This sheet forms the fixed half of a shaft-angle sensor that gives a sine and a cosine signal. Eight sheets make one 4 mm ring; at 20,000 motors a year that is 160,000.

Inside it turns a rotor 24.00 mm across, with 50 teeth at 7.2°. One tooth pitch is one signal period. Eight coils of 300 turns, 0.07 mm wire, build up 1.4 mm on bobbin walls of 0.7 mm.

The ring drops into a seat of 48.00 mm, formed by four pads at 45°, 135°, 225° and 315° that support it from radius 19.4 outward. Two M2.5 screws pass through the ring into the pads at 45° and 225°, radius 21.5. After assembly the ring must turn far enough to find electrical zero at any rotor fitting, and then be clamped.

It carries no outside load. Expect about 100 °C.

The signals need poles a quarter period apart. Eight poles at 45° stand 6.25 tooth pitches apart, which does exactly that. Each has four teeth at the rotor's own 7.2°.

The sheets are stamped from 0.5 mm M400-50A and bonded; bore and rim are then ground as a pack. The 24.24 mm bore leaves a gap of 0.12 mm. The rim is 47.97 mm, so the ring turns in its seat with 0.03 mm of play.

Poles are 3 mm wide, and the slots run from 13.6 to 18.5 mm out, which holds bobbin and wire.

Any zero lies within one tooth pitch. The two screw slots are therefore 2.8 mm wide with end centres 7.2° apart. Over so short a way a straight slot strays only 0.04 mm from the arc, well inside the screws' play. The slots leave 1.56 mm of steel behind the poles, just over half a pole's width, so the flux is not choked.

The model, in FreeCAD:

```python
"""Resolver stator lamination."""

import math
import FreeCAD as App
import Part
from FreeCAD import Vector

SHEET = 0.5
POLES, TEETH = 8, 50
TOOTH_PITCH = 360 / TEETH
GROOVE_SUNK = 0.1  # the round grooves' centres lie this far inside the iron
SLOT_R = 0.3


class RESOLVER:
    rotor_d, gap = 24, 0.12
    teeth, pitch, groove_d, pole_w, shoe, slot = 4, TOOTH_PITCH, 0.8, 3, 13.6, 18.5
    bore = rotor_d + 2 * gap


SMALL_HOLE = 2.8
RESOLVER_D = 48
RESOLVER_PLAY = 0.03
LOCK_R = 21.5
LOCK_ANGLES = (45, 225)
ORIGIN, AXIS = Vector(0, 0, 0), Vector(0, 0, 1)


def tan(degrees):
    return math.tan(math.radians(degrees))


def turned(point, degrees):
    """A corner (x, y, and perhaps its radius) turned about the axis."""
    c, s = math.cos(math.radians(degrees)), math.sin(math.radians(degrees))
    return (point[0] * c - point[1] * s, point[0] * s + point[1] * c, *point[2:])


def across_slot(half):
    """A slot's outline from the corners on its first pole's side; the last one lies on the slot's middle."""
    return half + [turned((x, -y, *r), 360 / POLES) for x, y, *r in half[-2::-1]]


def outline(corners):
    """A face through corners (x, y) or (x, y, radius)."""
    points = [Vector(c[0], c[1], 0) for c in corners]
    bends = []  # start, middle and end of each corner's arc, or the sharp corner alone
    for i, corner in enumerate(corners):
        p = points[i]
        if len(corner) < 3:
            bends.append([p])
            continue
        radius = corner[2]
        back = (points[i - 1] - p).normalize()
        ahead = (points[(i + 1) % len(points)] - p).normalize()
        half = back.getAngle(ahead) / 2
        reach = radius / math.tan(half)
        middle = p + (back + ahead).normalize() * (radius / math.sin(half) - radius)
        bends.append([p + back * reach, middle, p + ahead * reach])
    edges = []
    for i, bend in enumerate(bends):
        edges.append(Part.LineSegment(bends[i - 1][-1], bend[0]).toShape())
        if len(bend) == 3:
            edges.append(Part.Arc(*bend).toShape())
    return Part.Face(Part.Wire(edges))


def slot_corners(core):
    """The winding slot between the first two poles, out through its opening."""
    span = math.radians(core.teeth * core.pitch / 2) - core.groove_d / core.bore
    shoe_half = core.bore / 2 * math.sin(span)
    inside = core.bore / 2 * math.cos(span) - 0.8
    return across_slot([
        (inside, shoe_half), (core.shoe, shoe_half, SLOT_R), (core.shoe, core.pole_w / 2, SLOT_R),
        (core.slot, core.pole_w / 2, SLOT_R), (core.slot, core.slot * tan(22.5), 1)])


def stator_grooves(core):
    """Grooves between the poles' teeth."""
    # the cylinder's seam faces the axis, so that it falls in the open bore
    groove = Part.makeCylinder(core.groove_d / 2, SHEET, Vector(-core.bore / 2 - GROOVE_SUNK, 0, 0))
    return [groove.rotated(ORIGIN, AXIS, 180 + 360 / POLES * pole + core.pitch * (k - (core.teeth - 2) / 2))
            for pole in range(POLES) for k in range(core.teeth - 1)]


def pole_openings(core):
    """Bore, slots and grooves of a stator sheet."""
    bore = Part.makeCylinder(core.bore / 2, SHEET)
    slot = outline(slot_corners(core)).extrude(Vector(0, 0, SHEET))
    slots = [slot.rotated(ORIGIN, AXIS, 360 / POLES * k) for k in range(POLES)]
    return [bore] + slots + stator_grooves(core)


def lock_slots():
    """Both ends of each slot by which the resolver is turned to its zero."""
    return [[Vector(*turned((LOCK_R, 0), a + way * TOOTH_PITCH / 2)) for way in (-1, 1)] for a in LOCK_ANGLES]


def round_slot(start, end, width):
    """A slot through the sheet, with its round ends centred on start and end."""
    along = (end - start).normalize() * (width / 2)
    side = Vector(-along.y, along.x, 0)
    wire = Part.Wire([
        Part.LineSegment(start - side, end - side).toShape(),
        Part.Arc(end - side, end + along, end + side).toShape(),
        Part.LineSegment(end + side, start + side).toShape(),
        Part.Arc(start + side, start - along, start - side).toShape(),
    ])
    return Part.Face(wire).extrude(Vector(0, 0, SHEET))


sheet = Part.makeCylinder((RESOLVER_D - RESOLVER_PLAY) / 2, SHEET)
sheet = sheet.cut(pole_openings(RESOLVER))
sheet = sheet.cut([round_slot(start, end, SMALL_HOLE) for start, end in lock_slots()])

result = sheet
Part.show(result)
```
